- Holds the bushes of the main boom hinge at the top of a glazing robot's column.
- Datum: the hinge axis, at the machine's middle.
- It is welded into two column plates, 9.5 mm thick, with outer faces at ±65 mm. Their holes will be cut to suit.
- Two flanged bronze bushes press in, one from each end: 40 mm bore, 48 outside, 35 of body, flange 58 × 5.
- The boom's cheek plates run outside the flanges, with inner faces at ±70 mm. Leave 0.5 mm of play on each side.
- Room round the axis: 90 mm radius.
- Load: 32 kN across the axis with the pane straight ahead. When the boom lifts a pane slewed to one side, one bush takes up to 59 kN. The boom swings from −12° to 55°, slowly.
- Outdoors, 60 a year.

The length follows from the cheeks: 140 less two flanges of 5 and two gaps of 0.5 leaves 129 mm. The ends then lie 0.5 mm inside the column plates' outer faces. With the 1 mm chamfer that leaves a groove only 1.5 mm deep, too little for the weld, so the plates' holes must have a 5 mm × 45° bevel on the outside. The weld fills the bevel and stays clear of the 58 mm flange. With a throat of 3.5 mm it sees 59,000 / (π × 65 × 3.5) = 83 MPa, which S355 bears.

It is turned from S355, which welds readily to the column. The outside is 65 mm, so the end face backs the whole 58 mm flange even after a 1 mm chamfer. The wall is 8.5 mm.

The 48 mm bore runs straight through. Welding will pull the sleeve out of round, so the bore is finished to H7 afterwards, and one pass lines up both bush seats. All four edges have 1 mm chamfers; those in the bore lead the bushes in.

With 59 kN on one bush, its pressure is 59,000 / (40 × 35) = 42 MPa.

The model, in CadQuery:

```python
"""Pivot sleeve. The hinge axis is z, and the machine's middle lies at z = 64.5."""

import cadquery as cq

END_PLAY = 0.5
LEAD = 1  # lead-in chamfer
BUSHES = {30: (38, 25, 46, 4), 40: (48, 40, 58, 5)}  # ISO 4379 form F: outside, length, flange, its thickness
SLEEVE_D = 65
OUTER = (70, 102)  # half width, height of the ridge

sleeve = (
    cq.Workplane("XY")
    .circle(SLEEVE_D / 2)
    .circle(BUSHES[40][0] / 2)
    .extrude(2 * (OUTER[0] - END_PLAY - BUSHES[40][3]))
    .edges("%CIRCLE")
    .chamfer(LEAD)
)

result = sleeve
```
